- Carries the ball bearing that presses on the back of a toothed belt in a robot arm, and sets the belt's tension.
- Datum: the face of a boss that looks down, 17 across, with an M3 thread in its middle.
- Bearing: 10 × 30 × 9, its inner ring 16.4 across at the face. The outer ring turns with the belt.
- Adjustment: the bearing's axis must shift by up to 2 toward or away from the belt. The fitter works from below, with the screw in place but slack.
- A lid closes the arm at least 15 below the boss.
- Load: the belt pushes the bearing sideways with up to 160 N.
- Each robot has two such idlers, which makes 120 a year.

Turning one small part can both hold the bearing and tighten the belt, if its screw hole is off centre. Here the hole lies 2 from the bush's axis, so turning the bush about its screw carries the bearing round a circle of radius 2. No slide or slot is needed.

The bush is turned from 303 bar. Its journal is 10.01, a light press in the bearing. A shoulder of 14.5, only 0.5 thick, touches the inner ring alone; without it the outer ring would rub on the boss.

A 2 mm hole on the other side takes a pin key. The M3 screw's head, 5.5 across, stays inside the journal's outline and leaves this hole free, so the belt can be set and the screw tightened without taking the key out.

Friction has to hold the bush against the belt: 160 / 0.15 = 1,070 N of clamping for the sideways push alone, and an M3 tightened to 1 N m gives about 1 / (0.2 × 0.003) = 1,670 N. The push also acts up to 2 off the screw, and tries to turn the bush with 160 × 2 = 320 N mm. The screw's clamping makes 0.15 × 1,670 = 250 N of friction, or 1,000 N mm at a mean radius of 4 on the boss. Push and turning together take at most 160 / 250 + 320 / 1,000 = 0.96 of that, so the bush holds, but the 1 N m must be kept to.

The part in build123d (millimetres):

```python
"""Idler bush. Carries the idler off its screw's axis. With the lid off, a pin key in the small hole turns it until the belt is tight.

z runs up from the lower end, where the screw's head bears; the shoulder's face at z = 9.5 lies on the boss.
"""

import math
from build123d import *

CLEAR = {2: 2.4, 3: 3.4, 4: 4.5, 5: 5.5, 6: 6.6, 8: 9, 12: 13.5}
RING_FIT = 0.01
CENTRE = ((0, 0),)
CUT = Mode.SUBTRACT
IDLER, IDLER_SHOULDER, ECCENTRIC = (10, 30, 9), (14.5, 0.5), 2  # 6200; turning its bush takes up or gives 1.1 of belt


def across(axis, start, end):
    """The sketch plane from which a feature runs between two coordinates along an axis."""
    low, high = sorted((start, end))
    return {"x": Plane.YZ.offset(low), "y": Plane.XZ.offset(-high), "z": Plane.XY.offset(low)}[axis]


def outline(points):
    """A face through corners (u, v), or (u, v, radius) where they are rounded."""
    spots, corners, edges = [Vector(p[0], p[1]) for p in points], [], []
    for k, (point, here) in enumerate(zip(points, spots)):
        back, on = (spots[k - 1] - here).normalized(), (spots[(k + 1) % len(spots)] - here).normalized()
        if len(point) > 2 and point[2]:
            half = math.acos(back.dot(on)) / 2
            leg, crown = point[2] / math.tan(half), point[2] / math.sin(half) - point[2]
            corners.append((here + back * leg, here + (back + on).normalized() * crown, here + on * leg))
        else:
            corners.append((here,))
    for before, corner in zip(corners[-1:] + corners, corners):
        if (corner[0] - before[-1]).length > 1e-6:
            edges.append(Edge.make_line(before[-1], corner[0]))
        if len(corner) > 1:
            edges.append(Edge.make_three_point_arc(*corner))
    return Face(Wire(edges))


def rounds(d, axis, start, end, at=CENTRE, mode=Mode.ADD):
    with Locations(*[across(axis, start, end).location * Pos(*point) for point in at]):
        Cylinder(d / 2, abs(end - start), align=(Align.CENTER, Align.CENTER, Align.MIN), mode=mode)


def holes(d, axis, start, end, at=CENTRE):
    rounds(d, axis, start, end, at, CUT)


def turned(profile, mode=Mode.ADD):
    """Revolves corners (radius, z) about z."""
    revolve(Plane.XZ * outline(profile), Axis.Z, mode=mode)


journal, wide, shoulder, top = (IDLER[0] + RING_FIT) / 2, IDLER[2], IDLER_SHOULDER[0] / 2, IDLER[2] + IDLER_SHOULDER[1]
with BuildPart() as bush:
    turned([(0, 0), (journal - 0.2, 0), (journal, 0.2), (journal, wide), (shoulder, wide), (shoulder, top), (0, top)])
    holes(CLEAR[3], "z", 0, top, [(ECCENTRIC, 0)])
    holes(2, "z", 0, top, [(-2.5, 0)])

result = bush.part
```
